This is the dry middle section of a small pool boat's hull; one is needed a year. A ring enters each end: a 325 mm diameter bed for sealant, 9 mm long, then a 327.2 mm centring land 2 mm long, then a 330 mm flange that butts on the end. The flanges stand 451 mm apart. Each land has a key 8 mm wide, 40° to port of the top. Fairings of 332 mm bore lap over both ends.

Measured from the aft end, it also takes an M8 aerial base at 22 mm on top, an M16 socket at 197 mm, 10° to starboard, and a 25 mm cross strut at 420 mm, at mid-height, in grommets for 30 mm holes. A fin is held by 3.2 mm rivets, 4.5° off the top: at 81, 105, 177 and 201 mm to port, at 129 and 153 mm to starboard. The hull may be dipped to 0.4 m in chlorinated water.

The rings leave 1.4 mm of radius between land and flange for the wall. I use 0.91 mm aluminium 5052, 330 mm outside, which weighs about 1.1 kg. At 0.4 m the water presses with 4 kPa; a plain cylinder would buckle near 0.92E(t/R)^2.5/(L/R) = 53 kPa.

Every hole is laser-cut in the flat sheet, which is then rolled and butt-welded. That avoids drilling a thin, springy tube.

The weld lies 40° to port of the top, clear of the fin, socket and strut holes. Its bead may stand 0.8 mm proud. The fairings leave 1 mm outside, and the sealant bed leaves 1.6 mm inside, but the centring land leaves only 0.5 mm. So a notch 8.6 mm wide and 2.3 mm deep removes the seam at each end, and the ring's key fills it. The notches also set both rings at the right angle.

CAD program (build123d, mm):

```python
"""Barrel. X points to the bow, Y to port, Z up; the origin is on the hull's axis, 175 ahead of the aft end."""

from build123d import *

SIDES = (-1, 1)
SKIN = 0.91
CLEAR = {3: 3.4, 4: 4.5, 5: 5.5, 8: 8.4, 10: 10.2, 12: 12.2, 16: 16.4}
RIVET_HOLE = 3.3
HULL_R = 165
BARREL_AFT, BARREL_FORE = -175, 276
SEAM_ANGLE = 40  # welded seam, from the top toward port
NOTCH_W = 8.6
NOTCH_DEEP = 2.3
FIN_TABS = [(-103, -61, 1), (-55, -13, -1), (-7, 35, 1)]  # from, to, side
FIN_TAB_SLOPE = 4.5
FIN_RIVET_END = 9
FIN_RIVETS = [(x, s * FIN_TAB_SLOPE) for a, b, s in FIN_TABS for x in (a + FIN_RIVET_END, b - FIN_RIVET_END)]
AERIAL_X = -153
BASE_THREAD = 8
POWER_LINK_X, POWER_LINK_ANGLE, SOCKET_THREAD = 22, -10, 16
STRUT_X = 245
GROMMET_HOLE = 30


def radial(x, angle, r):
    """On the hull at x, at an angle from its top toward port, with z outward; the origin is on the hull's axis."""
    return Location((x, 0, 0), (-angle, 0, 0)) * Pos(0, 0, r)


BARREL_HOLES = [  # x, angle, diameter; none lies under water
    *[(x, a, RIVET_HOLE) for x, a in FIN_RIVETS],
    *[(STRUT_X, s * 90, GROMMET_HOLE) for s in SIDES],
    (AERIAL_X, 0, CLEAR[BASE_THREAD]),
    (POWER_LINK_X, POWER_LINK_ANGLE, CLEAR[SOCKET_THREAD]),
]

with BuildPart() as barrel:
    with BuildSketch(Plane.YZ.offset(BARREL_AFT)):
        Circle(HULL_R)
        Circle(HULL_R - SKIN, mode=Mode.SUBTRACT)
    extrude(amount=BARREL_FORE - BARREL_AFT)
    for x, angle, d in BARREL_HOLES:
        with Locations(radial(x, angle, HULL_R)):
            Hole(d / 2, 5)
    with Locations(*[radial(x, SEAM_ANGLE, HULL_R) for x in (BARREL_AFT, BARREL_FORE)]):
        Box(2 * NOTCH_DEEP, NOTCH_W, 5, mode=Mode.SUBTRACT)

result = barrel.part
```
